Please design the fixed tube of a telescopic desk column. It stands upright on a flat steel foot and guides a sliding tube; the desk's weight enters it only at the lower end. Datum: the foot's top, z up, y along the foot.

- Sliding tube: 53 (x) × 68 (y) outside. Guides 1.9 thick fill the gap, with 0.1 play a side.
- At full height its lower end is at z = 490. Keep at least 110 of overlap.
- At the lowest height a motor housing comes down to z = 616. The upper guide's rim, 4 thick, lies on your tube and must stay clear of it.
- That guide holds by two barbs, centred on the two y faces: 4 wide, 3.6 long, catching 12.3 below your upper end.
- A plate is welded into the lower end and made to suit.
- Worst bending: 158 N m in the y direction.

It is in full view in an office. 6,000 a year.

Guides and play fix the bore: 53 + 2 × 2 = 57 by 68 + 2 × 2 = 72. With a 1.5 mm wall that makes a 60 × 75 tube in S235, rolled to order, sawn and powder coated silver.

Bending doesn't call for more wall: 158,000 N mm / 8,660 mm³ = 18 MPa. The guides press hardest at the mouth, so that is the place to test.

Length is squeezed from both ends. At 608 the overlap is 118, and with the guide's 4 mm rim there is 4 mm left under the housing.

Each y face has one slot, 8 × 4, centred 14 below the upper end. Its upper edge lies 0.3 above the barb's catch, so the barb can spring out fully. The slot's straight edge is 4 long, the barb's width. Both slots lie on one axis and are milled.

The part in OpenSCAD (millimetres):

```openscad
// Outer tube.

$fn = 96;

WALL = 1.5;
OUTER = [60, 75];
OUTER_R = 4;
OUTER_L = 608;
WINDOW = [8, 4];
WINDOW_DOWN = 14;

function grown(size, by) = [size[0] + by, size[1] + by];

module rounded_rect(size, r) {
    offset(r = r)
        square(grown(size, -2 * r), center = true);
}

module tube(size, r, length) {
    linear_extrude(height = length)
        difference() {
            rounded_rect(size, r);
            rounded_rect(grown(size, -2 * WALL), r - WALL);
        }
}

module slot(size) {
    hull()
        for (side = [-1, 1])
            translate([side * (size[0] - size[1]) / 2, 0])
                circle(d = size[1]);
}

module window() {
    translate([0, 0, OUTER_L - WINDOW_DOWN])
        rotate([90, 0, 0])
            linear_extrude(height = 2 * OUTER[1], center = true)
                slot(WINDOW);
}

difference() {
    tube(OUTER, OUTER_R, OUTER_L);
    window();
}
```
